- Silver disc that finishes the round ear on each side of a robot's head. It is decoration, and nothing sits behind it.
- It goes into a recess in the ear: 78.6 mm across, 1.5 mm deep, with a 66 mm hole through its floor.
- It may stand up to 9 mm above the ear's face.
- Visitors touch it and cleaners wipe it, so it should have no sharp edge and no visible fixing.
- The head nods and turns: keep it light.
- Left and right must be interchangeable.
- 300 a year.

With no load and 300 a year, a mould wouldn't pay. I sinter the cap in nylon, smooth it and paint it silver.

It is a shallow round cup, the same for both sides. The 78 mm outside leaves 0.3 mm all round in the recess, which centres it. A rim 3 mm wide stands on the recess floor, outside the 66 mm hole, and takes the glue with a 0.1 mm bond line; no screw shows.

The outer face is a gentle dome, 3 mm higher in the middle than at its edge. It stands 7 mm above the ear, inside the 9 mm allowed. The outer edge lies about 4 mm above the ear's face, where hands and cloths meet it. Left plain, it would be a bare corner of about 99 degrees, and smoothing gives no sure radius, so the edge is drawn with one of 1 mm.

Behind the dome the cup is hollow, with a skin 2 to 3 mm thick, which saves weight far out on the head.

CAD program (FreeCAD, mm):

```python
"""Ear cap. z points outward from the middle of the head; the ear's face is at z = 132."""

import math

import FreeCAD as App
import Part
from FreeCAD import Vector

WALL = 3  # width of the rim
THIN = 2  # the skin at its thinnest, in the middle
GLUE = 0.1
EAR_X = 132
EAR_CAP_R = 39
EAR_CAP_X = 139
EDGE_R = 1  # radius of the outer edge, which hands and cloths meet

seat, edge = EAR_X - 1.5 + GLUE, EAR_CAP_X - 3

# the dome is a sphere centred on the axis, through the top and the outer edge
rise = EAR_CAP_X - edge
dome_r = (EAR_CAP_R**2 + rise**2) / (2 * rise)
dome_z = EAR_CAP_X - dome_r

# the edge's arc touches the dome at this angle from the axis
angle = math.asin((EAR_CAP_R - EDGE_R) / (dome_r - EDGE_R))
edge_x = EAR_CAP_R - EDGE_R
edge_z = dome_z + (dome_r - EDGE_R) * math.cos(angle)


def on_arc(x, z, r, a):
    """The point of an arc in the XZ plane at the angle a from +z."""
    return Vector(x + r * math.sin(a), 0, z + r * math.cos(a))


top = Vector(0, 0, EAR_CAP_X)
side = Vector(EAR_CAP_R, 0, edge_z)
touch = on_arc(0, dome_z, dome_r, angle)

lines = Part.makePolygon([
    top,
    Vector(0, 0, EAR_CAP_X - THIN),
    Vector(EAR_CAP_R - WALL, 0, edge - THIN),
    Vector(EAR_CAP_R - WALL, 0, seat),
    Vector(EAR_CAP_R, 0, seat),
    side,
])
rounding = Part.Arc(side, on_arc(edge_x, edge_z, EDGE_R, (angle + math.pi / 2) / 2), touch).toShape()
dome = Part.Arc(touch, on_arc(0, dome_z, dome_r, angle / 2), top).toShape()

section = Part.Face(Part.Wire(lines.Edges + [rounding, dome]))
cap = section.revolve(Vector(0, 0, 0), Vector(0, 0, 1), 360)

result = cap
Part.show(result)
```
